The leads of a motor, an encoder and a switch plug into a column's side, and this piece carries their three panel sockets. Measured from its centre, the column has an opening of 160 x 60 mm and four M6 threads at ±90 and ±40 mm. The sockets have threads of M32, M20 and M16, all with 1.5 mm pitch, and hexagons of 38, 26 and 22 mm in front. Each gets a thin lock nut behind, 36, 24 and 19 mm across flats, which must fit within the opening. Fitters pull and twist the plugs by hand, in a dusty hall. Forty machines a year take 80 of these.

Wiring is easier on the bench, so all three sockets sit on one plate that is screwed over the opening afterwards. It measures 200 x 100 mm, overlaps the opening by 20 mm all round and has four 7 mm holes on 180 x 80 mm.

The large M32 socket is in the middle, with M20 and M16 at 58 mm to either side. That leaves about 20 mm between the hexagons for a spanner, and the outer nuts stay inside the 160 mm opening. At 5 mm the plate is thick enough for three turns of the 1.5 mm threads, so each socket screws in and its nut only locks it. S235 is laser-cut, tapped and blackened.

The model, in CadQuery:

```python
"""Head socket plate."""

import cadquery as cq


def grid(dx, dy, nx=2, ny=2):
    return [((i - (nx - 1) / 2) * dx, (j - (ny - 1) / 2) * dy) for i in range(nx) for j in range(ny)]


CLEAR = {6: 7, 8: 9, 10: 11, 12: 13.5, 16: 18, 20: 22}
SOCKET_PLATE_W = 200
SOCKET_PLATE_H = 100
SOCKET_PLATE_T = 5
SOCKET_PLATE_SCREWS = grid(180, 80)
SOCKET_PITCH = 58
POWER_SOCKET = (0, 32)
ENCODER_SOCKET = (SOCKET_PITCH, 20)
SWITCH_SOCKET = (-SOCKET_PITCH, 16)


def socket_plate(*sockets):
    part = (
        cq.Workplane("XY")
        .box(SOCKET_PLATE_W, SOCKET_PLATE_H, SOCKET_PLATE_T, centered=(True, True, False))
        .edges("|Z")
        .fillet(SOCKET_PLATE_T)
        .faces(">Z")
        .workplane(origin=(0, 0, SOCKET_PLATE_T))
        .pushPoints(SOCKET_PLATE_SCREWS)
        .hole(CLEAR[6])
    )
    for x, thread in sockets:
        part = part.faces(">Z").workplane(origin=(x, 0, SOCKET_PLATE_T)).hole(thread)
    return part


result = socket_plate(POWER_SOCKET, ENCODER_SOCKET, SWITCH_SOCKET)
```
